The highest flower of a metal tabletop sculpture needs a slender stem. Datum: the centre of the stem's lower end, with z up, x to the right and y to the rear.

- Foot: vertical, in a 5.1 mm hole 7 mm deep, then through a 15 mm thick ring to which it is welded.
- Upper end: at x 14, y 59, z 567 mm, on the floor of a 5.1 mm socket 7 mm deep in the flower's back, and welded there. It points to the front, 36° above horizontal and 15° to the left.
- The flower weighs 0.18 kg.
- A 3 N sideways push at the flower must leave no lasting bend.
- Keep 30 mm clear of another flower, 142 mm across and facing nearly upward, centred at x −104, y −9, z 431 mm.
- Indoor air or a sheltered porch.
- 120 a year.

The push acts about 545 mm above the ring. With the weight of flower and wire it makes about 1.78 N·m at the foot. In 5 mm wire, with a section modulus of 12.3 mm³, that is 145 MPa. Bright drawn S355 yields at 355 MPa and doesn't lose that strength beside the welds. A 4 mm wire would survive at about 280 MPa, but sway 2.4 times as far.

The path is only straights and arcs, for a wire bender. The first 27 mm is straight, to pass hole and ring. An 11.5° bend then leans the stem to the rear, and a long bow of 1,100 mm radius swings that lean round to the right. The last bend, 61° at 20 mm radius, turns the flower to the front. A straight 16 mm end fills the socket and leaves 9 mm for the weld.

The long bow springs back too far for the bender alone, so it is rolled to a template. The cut length is about 585 mm.

The part in OpenSCAD (millimetres):

```openscad
// Tall stem.

$fn = 96;

WIRE_D = 5; // pushed at a flower, the base tips before a stem yields
FOOT_LENGTH = 27; // straight, up through hole and ring
TIP_LENGTH = 16; // straight, into the flower
// each bend: straight before it, turn, angle, radius
TALL_BENDS = [[FOOT_LENGTH, 100, 11.5, 100], [200, -130, 14.5, 1100], [22, -80, 61, 20]];

eps = 0.01; // overlap of straights and bends

// Straight wire along z.
module straight_wire(from, to) {
    translate([0, 0, from])
        cylinder(d = WIRE_D, h = to - from);
}

// Wire that leaves the origin along z and bends towards +x.
module bent_wire(angle, radius) {
    translate([radius, 0, 0])
        rotate([90, 0, 180])
            rotate_extrude(angle = angle, $fn = ceil(36 * sqrt(radius))) // finer on large radii
                translate([radius, 0])
                    circle(d = WIRE_D, $fn = 96);
}

// The wire from its foot, one straight and bend after the other.
module stem(bends, i = 0) {
    from = i == 0 ? 0 : -eps;
    if (i < len(bends)) {
        straight = bends[i][0];
        turn = bends[i][1];
        angle = bends[i][2];
        radius = bends[i][3];

        straight_wire(from, straight + eps);
        translate([0, 0, straight])
            rotate([0, 0, turn]) {
                bent_wire(angle, radius);
                translate([radius, 0, 0])
                    rotate([0, angle, 0])
                        translate([-radius, 0, 0])
                            stem(bends, i + 1);
            }
    } else {
        straight_wire(from, TIP_LENGTH);
    }
}

stem(TALL_BENDS);
```
